The drive chain of a greenhouse cart runs in an open-topped steel pan. This part closes the pan from above, so that no finger or leaf gets in. It must lift off upward with the axle in place.

Datum: the axle's axis at the cart's middle; x to the right, y away from the motor, z up, in mm.
- Axle: 25 in diameter, along x, turning at 150 rpm.
- Chain: x 133 to 151, up to z 50.
- Pan's outer wall: outside at x 159.5, brim at z 59, with a slot 31 wide, open at the top, for the axle.
- Pan's inner wall: outside at x 107, ending at z 0. Rear end: y 48.
- Ledge on the pan: top at z 62, x 159.5 to 187.5, y -85 to -19; M4 threads at x 174, y -73 and -31.
- The motor's mount is a fixed pad with a bracket on top. The pad lies from x 147 outward and ends at y -92; its underside is at z 91.5. The bracket covers the chain from x 110 and ends at y -97, at z 101.5 to 107.5, with an upright plate at x 110 to 116 beside the chain. It slides 5 either way to tension the chain.

100 a year, in humid air.

Three openings remain above the pan: the top and inner side, the axle's slot, and the step up to the motor's mount. One sheet of 1.5 mm DC01 steel, laser-cut and bent four times, closes them together with a flat plate of the same sheet, welded on. At 100 a year that needs no press tool.

- The roof lies at the ledge's height. Its inner edge folds down to 1 mm above the pan's inner wall, with an arch of 15.5 mm radius round the axle.
- A tongue 29 mm wide hangs into the 31 mm slot and stops 3 mm above the axle. The lid can therefore lift straight off.
- A riser stands up at the motor end to z 110, past the pad and 1 mm from its end. The bracket ends 6 mm from it, and 11 mm when drawn right back to tension the chain. To cover that gap the riser's top is bent toward the motor: this lip lies 1 mm above the bracket and ends at y -107.
- The welded plate, y -109 to -73 and z 1 to 110, lies on the outside of the inner fold. The fold alone stops 9 mm short of the bracket's upright plate, and 14 mm short when the bracket is drawn right back. The chain runs 26 mm behind that slot, where even 9 mm calls for 80 mm (ISO 13857). The welded plate overlaps the upright plate by 12 mm, or 7 mm with the bracket right back, and leaves 3 mm between them.

A flat ear rests on the ledge, and two M4 screws in 4.5 mm holes hold it from above. The roof clears the chain by 12 mm. Powder coat keeps off rust; the welded plate's lap is first closed all round by its weld, so that no damp creeps in.

The widest gaps left at the bracket are 7 mm: at its rounded upper corner, and over the pad at the lip's outer end. Both lie about 50 mm above the chain, where ISO 13857 calls for 20 mm. Lip and plate only lie over and beside the bracket, so the lid still lifts straight off.

CAD program (CadQuery, mm):

```python
"""Chain lid."""

from math import cos, radians
import cadquery as cq

CLEAR = {3: 3.4, 4: 4.5, 5: 5.5, 6: 6.6, 8: 9, 10: 11}  # ISO 273 clearance holes
FRAME_Z = 147
AXLE_Y = 450
PILLOW_H = 36.5
PAD_T = 15
AXLE_Z = FRAME_Z - PAD_T - PILLOW_H
CHAIN_PITCH, CHAIN_LINKS, TEETH, CHAIN_X, CHAIN_RISE = 12.7, 40, 15, 142, 8
GUARD_T = 1.5
GUARD_IN = 107
GUARD_OUT = 159.5
GUARD_TOP = 157.5
GUARD_FLANGE = 28
GUARD_END, GUARD_JOINT, GUARD_EAR, GUARD_SLOT, GUARD_RISER = 48, 66, (72, 138), 31, 204
GUARD_LIP, GUARD_PLATE = 50, (48, 84)  # the end of the riser's lip over the motor bracket, and the plate beside the bracket
GUARD_LID_SCREWS = [(174, 84), (174, 126)]
CHAIN_C = (CHAIN_LINKS - TEETH) / 2 * CHAIN_PITCH
MOTOR_Y = AXLE_Y - CHAIN_C * cos(radians(CHAIN_RISE))

GUARD_AXLE = AXLE_Y - MOTOR_Y
GUARD_REAR, GUARD_BEND = GUARD_AXLE + GUARD_END, 2 * GUARD_T


def make_chain_lid():
    """Closes the pan from above; its tongue fills the axle's slot and its riser stands 1 mm from the motor's pad.

    x runs from the cart's middle, y from the motor's axis toward the axle, z from the floor: the axle's axis is at y 157.2, z 95.5.
    """
    top, first, edge, tongue = GUARD_TOP + GUARD_T, GUARD_JOINT + GUARD_BEND, GUARD_OUT - GUARD_BEND, GUARD_SLOT / 2 - 1

    # top and inner wall
    cover = (
        cq.Workplane("XZ", origin=(0, GUARD_REAR, 0))
        .moveTo(edge, top)
        .lineTo(GUARD_IN + GUARD_BEND, top)
        .tangentArcPoint((-GUARD_BEND, -GUARD_BEND))
        .lineTo(GUARD_IN, AXLE_Z + 1)
        .lineTo(GUARD_IN + GUARD_T, AXLE_Z + 1)
        .lineTo(GUARD_IN + GUARD_T, top - GUARD_BEND)
        .tangentArcPoint((GUARD_T, GUARD_T))
        .lineTo(edge, GUARD_TOP)
        .close()
        .extrude(GUARD_REAR - first)
    )

    # tongue in the axle's slot
    tongue_fold = (
        cq.Workplane("XZ", origin=(0, GUARD_AXLE + tongue, 0))
        .moveTo(GUARD_OUT, AXLE_Z + GUARD_SLOT / 2)
        .lineTo(GUARD_OUT, top - GUARD_BEND)
        .tangentArcPoint((-GUARD_BEND, GUARD_BEND))
        .lineTo(CHAIN_X, top)
        .lineTo(CHAIN_X, GUARD_TOP)
        .lineTo(edge, GUARD_TOP)
        .tangentArcPoint((GUARD_T, -GUARD_T))
        .lineTo(GUARD_OUT - GUARD_T, AXLE_Z + GUARD_SLOT / 2)
        .close()
        .extrude(2 * tongue)
    )

    # riser with its lip
    riser_x = GUARD_IN + GUARD_BEND + 1
    riser = (
        cq.Workplane("YZ", origin=(riser_x, 0, 0))
        .moveTo(GUARD_LIP, GUARD_RISER)
        .lineTo(GUARD_JOINT - GUARD_T, GUARD_RISER)
        .tangentArcPoint((GUARD_T, -GUARD_T))
        .lineTo(GUARD_JOINT, GUARD_TOP + GUARD_BEND)
        .tangentArcPoint((GUARD_BEND, -GUARD_BEND))
        .lineTo(GUARD_AXLE, GUARD_TOP)
        .lineTo(GUARD_AXLE, top)
        .lineTo(first, top)
        .tangentArcPoint((-GUARD_T, GUARD_T))
        .lineTo(GUARD_JOINT + GUARD_T, GUARD_RISER - GUARD_T)
        .tangentArcPoint((-GUARD_BEND, GUARD_BEND))
        .lineTo(GUARD_LIP, GUARD_RISER + GUARD_T)
        .close()
        .extrude(edge - riser_x)
    )

    # a plate welded to the inner fold overlaps the motor bracket
    plate = cq.Workplane("XY", origin=(GUARD_IN - GUARD_T, GUARD_PLATE[0], AXLE_Z + 1)).box(
        GUARD_T, GUARD_PLATE[1] - GUARD_PLATE[0], GUARD_RISER + GUARD_T - AXLE_Z - 1, centered=False
    )
    ear = cq.Workplane("XY", origin=(CHAIN_X, GUARD_EAR[0], GUARD_TOP)).box(
        GUARD_OUT + GUARD_FLANGE - CHAIN_X, GUARD_EAR[1] - GUARD_EAR[0], GUARD_T, centered=False
    )
    axle_slot = cq.Workplane("YZ", origin=(GUARD_IN, GUARD_AXLE, AXLE_Z)).circle(GUARD_SLOT / 2).extrude(GUARD_T)

    return (
        cover.union(tongue_fold)
        .union(riser)
        .union(plate)
        .union(ear)
        .cut(axle_slot)
        .copyWorkplane(cq.Workplane("XY", origin=(0, 0, top)))
        .pushPoints(GUARD_LID_SCREWS)
        .hole(CLEAR[4])
    )


result = make_chain_lid()
```
